Rear wall of a small drone's cargo bay. When the aircraft is thrown, 3 kg of cargo pushes it aft with 110 N. Heights are from the belly's inner face, widths from the centre plane, in mm.
- Side walls: inner faces at ±97, 5 thick, each with a slot 5.2 wide from 114.9 up.
- Belly: 5 thick, with slots 20.2 long across the aircraft, centred at ±73.
- Belly and side walls have the same slots again 140 further aft, for an open frame.
- Wing underside at 124.9; the wall must not lift it.
- Cargo floor: top at 10.
- Two upright braces behind, 5 thick, centred at ±32, each with a tab 20 high centred at 60.
- Servo leads run along both side walls just under the wing, about ±86.
- Cooling air from the nose has to pass over the cargo.
- Volunteers glue it in without measuring. Low mass and cost. One per aircraft, 1,200 a year.

110 N spread over the bay's section is only 5 kPa, so 5 mm foam-core board is enough if its spans are short. The braces cut the free width from 194 to 62.5 mm, and bending falls more than nine-fold. In the kraft faces, 0.2 mm thick, that leaves roughly 5 MPa beside the slots.

The wall is 124.4 mm high, 0.5 mm under the wing. Two tabs drop into the belly and an ear on each side fills the wall's slot, so nothing has to be measured. But the wall also fits the open frame's slots, 140 mm too far aft, where the cargo could slide back and upset the balance. Before it is made, a letter must be added in print on the wall, and the same letter beside its own slots. The lower corners are cut off by 8 mm to leave room for glue.

Slots of 5.2 × 20.2 mm take the braces. The top edge has a notch 10 wide and 12 deep at each side for the leads, and a shallow opening 44 mm wide in the middle for air. Two upright slots, 50 × 14, lie outside the braces. All of it is one die cut.

The model, in CadQuery:

```python
"""Cargo bulkhead.

It lies flat: x is the width from the centre plane, y the height over the belly's inner face.
WING_Z and EAR_Z count from 5.15 lower, under the belly and its tape."""

import cadquery as cq

BOARD = 5  # fuselage, ribs, fin and elevons
TAPE = 0.15
SLOT_PLAY = 0.2
WING_Z = 130
HALF_W = 102
INSIDE = HALF_W - BOARD
FLOOR_Z = TAPE + BOARD
FORMER_H = WING_Z - FLOOR_Z - 0.5
FORMER_TAB, FORMER_TAB_Y, EAR_Z = 20, 73, 120  # tabs into the belly; ears into the sides, under the wing
LEAD_NOTCH, LEAD_NOTCH_Y = (10, 12), 86
BRACE_Y = 32
BRACE_TAB_Z = 60


def former(half, height, corner):
    """A bulkhead whose cut corners leave room for glue."""
    return (
        cq.Workplane("XY")
        .box(2 * half, height, BOARD, centered=(True, False, False))
        .edges("|Z")
        .chamfer(corner)
    )


def keyed_former():
    """A bulkhead with two tabs for the belly and an ear for each side."""
    tabs = (
        cq.Workplane("XY")
        .pushPoints([(-FORMER_TAB_Y, 0), (FORMER_TAB_Y, 0)])
        .rect(FORMER_TAB, 2 * BOARD)
        .extrude(BOARD)
    )
    ears = (
        cq.Workplane("XY")
        .box(2 * HALF_W, FLOOR_Z + FORMER_H - EAR_Z, BOARD, centered=(True, False, False))
        .translate((0, EAR_Z - FLOOR_Z, 0))
    )
    return former(INSIDE, FORMER_H, 8).union(tabs).union(ears)


wall = (
    keyed_former()
    .pushPoints([(-LEAD_NOTCH_Y, FORMER_H), (LEAD_NOTCH_Y, FORMER_H)])
    .rect(LEAD_NOTCH[0], 2 * LEAD_NOTCH[1])
    .cutBlind(BOARD)
    .pushPoints([(-BRACE_Y, BRACE_TAB_Z), (BRACE_Y, BRACE_TAB_Z)])
    .rect(BOARD + SLOT_PLAY, FORMER_TAB + SLOT_PLAY)
    .cutBlind(BOARD)
    .pushPoints([(0, FORMER_H)])
    .slot2D(44, 24)  # cooling air
    .cutBlind(BOARD)
    .pushPoints([(-2.25 * BRACE_Y, BRACE_TAB_Z), (2.25 * BRACE_Y, BRACE_TAB_Z)])
    .slot2D(50, 14, 90)
    .cutBlind(BOARD)
)

result = wall
```
